Between the handle housing and the face of an enclosure door, 3,000 a year, something must keep most of the dirt and hosed water from running in behind the handle; the cabinet's own gasket lies further in, so a perfect seal isn't needed. Measured from the handle's middle, the housing's base is 280 x 36 mm with round ends and stands 1 mm off the door, on 9 mm round feet at the middle and 123 mm above and below it, and on a pair of runners that together take up 23 x 67 mm, centred 57.5 mm above the middle. The door has slots 9.5 x 58.5 mm centred 57.5 mm above and below the middle: a slider's posts move in the upper one, and the lower is unused and should be closed off.

The part fills a flat gap and carries no load, so it is cut on a steel-rule die from soft closed-cell EPDM foam, which doesn't soak up water.

The sheet is 1.5 mm thick. The housing's feet and runners stop it at 1 mm, a squeeze of 33%, however hard the screws are tightened.

The outline is 277 x 33 mm, 1.5 mm inside the housing's edge all round, so the squeezed foam stays out of sight. Holes of 10 mm clear the 9 mm feet.

A 24 x 71 mm window goes round the runners with 0.5 mm at each side and 2 mm at each end, so no foam is trapped under them or reaches the moving posts. It leaves strips 4.5 mm wide at the sides, the narrowest in the part and still wide enough to cut and handle. Below the middle the foam has no window, and it covers the unused slot with almost 12 mm to spare on each side.

The model, in CadQuery:

```python
"""Housing seal."""

from math import atan2, cos, degrees, dist, radians, sin, sqrt
import cadquery as cq

BUSH_D = 18
HANDLE_L = 280
HANDLE_W = 36
SEAL_L, SEAL_W, SEAL_T, SEAL_HOLE = HANDLE_L - 3, HANDLE_W - 3, 1.5, 10
FIXINGS = [(0, y) for y in (-123, 0, 123)]
RUNNER_X = 10.5
RUNNER_W = 2
PIVOT, KNEE, ANCHOR, LIFT = (87.5, 13), (52, 18), (-40, 10.5), 60
POSTS = (62, 82)
LINK_L = dist(KNEE, ANCHOR)


def toggle(lift):
    """The slider's travel and the link's slope when the lever is lifted so far."""
    dx, dy = KNEE[0] - PIVOT[0], KNEE[1] - PIVOT[1]
    a = radians(-lift)
    arm_x, arm_y = dx * cos(a) - dy * sin(a), dx * sin(a) + dy * cos(a)
    rise = PIVOT[1] + arm_y - ANCHOR[1]
    run = sqrt(LINK_L**2 - rise**2)
    return PIVOT[0] + arm_x - ANCHOR[0] - run, degrees(atan2(rise, run))


STROKE = toggle(LIFT)[0]
TRACK_Y, TRACK_L = (sum(POSTS) - STROKE) / 2, POSTS[1] - POSTS[0] + STROKE
SEAL_WINDOW = (2 * RUNNER_X + RUNNER_W + 1, TRACK_L + BUSH_D + 4)

window = (
    cq.Workplane("XY")
    .center(0, TRACK_Y)
    .rect(*SEAL_WINDOW)
    .extrude(SEAL_T)
    .edges("|Z")
    .fillet(RUNNER_W)
)

seal = (
    cq.Workplane("XY")
    .slot2D(SEAL_L, SEAL_W, 90)
    .pushPoints(FIXINGS)
    .circle(SEAL_HOLE / 2)
    .extrude(SEAL_T)
    .cut(window)
)

result = seal
```
